One ring in the stator stack of a turbomolecular pump must also let venting air in to the rotor, whose blade tips run inside it at Ø69.2. It stands on a stator rim that lies within a Ø74 lip, and the lip rises 0.3 mm above the rim's top face; with that face as zero, the next stator (Ø73.8, 0.2 mm thick) must lie at 4.7 mm, centred together with the Ø73.92 foot of the ring above, while outside is the envelope's Ø76 bore with an air groove all round it from 1.1 to 4.1 mm. A spring presses the stack together with 80 N, the vacuum is high, baking reaches 80 °C and the ring should help to stop a burst rotor; the yearly need is 1,200.

All its faces but one hole share one axis, so the ring is turned from 6061-T6 and then drilled. It fills the space between rotor and envelope to put the most metal round a burst: Ø70 inside, 0.4 mm off the blade tips, and Ø75.9 outside, which slides in with 0.05 mm all round. That makes a 2.95 mm wall. A Ø74 recess, 0.5 mm deep, in the top centres the next stator and the foot of the ring above. The ring's own foot is cut back to Ø73.92 over 0.5 mm. It enters the lip below by 0.3 mm and keeps 0.2 mm clear above it, so the 80 N clamps the stator rim and not the lip. The Ø1.5 hole is 2.45 mm up and opens fully into the air groove, so the ring can be fitted at any angle. It admits at most 1.77 mm² × 0.2 L/s per mm² = 0.35 L/s; the venting time is to be tested.

CAD program (OpenSCAD, mm):

```openscad
// Vent spacer.

$fn = 96;

BORE_R = 35;
RIM_R = 37;
STACK_R = 38;
STATOR_T = 0.2;
LIP = 0.5;
SHORT = 4.9;
VENT_HOLE = 1.5;

SPACER_R = STACK_R - 0.05;
REBATE_R = RIM_R - 0.04;
REBATE = 0.5;

eps = 0.01;

// A place at radius r whose z axis points away from the pump's axis.
module radial(angle, r, z) {
    rotate([0, 0, angle]) translate([r, 0, z]) rotate([0, 90, 0]) children();
}

module band(r0, r1, z0, z1) {
    translate([r0, z0]) square([r1 - r0, z1 - z0]);
}

module spacer(pitch) {
    seat = pitch - STATOR_T;
    rotate_extrude($fn = 360)
        difference() {
            band(BORE_R, SPACER_R, 0, seat + LIP);
            band(0, RIM_R, seat, seat + LIP + eps);
            band(REBATE_R, STACK_R, -eps, REBATE);
        }
}

difference() {
    spacer(SHORT);
    radial(-90, STACK_R, SHORT / 2)
        translate([0, 0, -5]) cylinder(h = 5, r = VENT_HOLE / 2);
}
```
